Dirt must be wiped from a ball track before it reaches the slider of a linear actuator, and this greased seal does it at 500 mm/s; 6,000 are needed a year. It is held in a 1.6 mm gap between a steel plate and a plastic cap outlined, in millimetres from the cap's centre, by corners at (1.6, ±7), (4.1, ±4.5), (−3.5, ±7) and (−6.8, ±2). Two 3 mm dowels pass at (−2.1, ±4.5), a 0.6 wire comes through at (2.8, 0), curving toward +x, and the track's groove is an arc of about 1.5 radius round (4, 0), with a slit 1 mm wide in its bottom that goes down to x = 6.55. Beside the groove the track's flat face lies at x = 4.4.

The gap is fixed by hard parts, so the thickness sets the squeeze. With 2 mm rubber in 1.6 mm the seal is pressed by a fifth, which closes it against cap and plate. But that is too much. Rubber keeps its volume, and 0.4 mm off some 108 mm² is 43 mm³, which must go out at the edges: over 41 mm of edge, 1.6 mm high, they swell by about 0.65 mm, and the side toward the track runs into its flat face, only 0.4 mm away. So the sheet is 1.7 mm, ground to ± 0.05 mm; it is still pressed by 0.05 mm at its thinnest, swells by about 0.16 mm, and by 0.25 mm at most, and stays clear. A year's seals take less than 1.5 m² of sheet, so the grinding costs little. NBR stands grease.

The outline follows the cap's corners, 0.1 mm inside them. Only the lip stands out: a round of 1.65 mm radius about the groove's centre, roughly 0.15 mm larger than the groove. In 2 mm sheet the swelling adds to this, and the lip is pressed into the groove by about 0.8 mm, which drags hard; in 1.7 mm sheet it is about 0.3 mm, with much less drag.

The round alone does not enter the groove's slit. It leaves it open 0.9 mm deep and 1 mm wide, and dirt passes there. So the lip has a tongue 1.1 mm wide that reaches to x = 6.6 mm. The slit presses it by 0.05 mm on each side and, with the swelling, by about 0.2 mm at its tip.

The dowel holes are 3.05 mm. A 1.6 mm hole, set 0.3 mm toward the track from the wire, leaves room for the wire's bend. The seal is a flat shape with no moulded detail, so it is cut by laser from sheet and needs no mould.

The part in CadQuery (millimetres):

```python
"""End seal."""

import cadquery as cq

TURN_R = 4
SEAL_T = 1.7  # sheet ground to within 0.05, for a gap of 1.6
SEAL_LIP_D = 3.3
SEAL_TONGUE_W = 1.1
SEAL_TONGUE_L = 2.6  # from the groove's centre
SEAL_HOLE_D = 1.6
CAP_SCREWS = [(-2.1, -4.5), (-2.1, 4.5)]
CAP_DOWEL_HOLE = 3.05
CAP_SIDE = [(1.6, 7), (4.1, 4.5)]
CAP_BACK = [(-6.8, 2), (-3.5, 7)]
WIRE_D = 0.6
WIRE_TIP_X = -1.2


def cap_section(inset=0.0):
    """The corners of the cap's outline about its centre, drawn in by inset; +x is toward the track."""
    upper = [(x - inset, y - inset) for x, y in CAP_SIDE[::-1]] + [(x + inset, y - inset) for x, y in CAP_BACK[::-1]]
    return upper + [(x, -y) for x, y in reversed(upper)]


seal = cq.Workplane("XY").polyline(cap_section(0.1)).close().extrude(SEAL_T).edges("|Z").fillet(0.6)

# the lip wipes the round of the track's groove, and its tongue the slit
lip = cq.Workplane("XY").center(TURN_R, 0).circle(SEAL_LIP_D / 2).extrude(SEAL_T)
tongue = (
    cq.Workplane("XY")
    .center(TURN_R, 0)
    .rect(SEAL_TONGUE_L, SEAL_TONGUE_W, centered=(False, True))
    .extrude(SEAL_T)
)
seal = seal.union(lip).union(tongue)

seal = seal.cut(cq.Workplane("XY").pushPoints(CAP_SCREWS).circle(CAP_DOWEL_HOLE / 2).extrude(SEAL_T))
seal = seal.cut(
    cq.Workplane("XY")
    .center(TURN_R + WIRE_TIP_X + WIRE_D / 2, 0)  # clear of the wire's bend
    .circle(SEAL_HOLE_D / 2)
    .extrude(SEAL_T)
)

result = seal
```
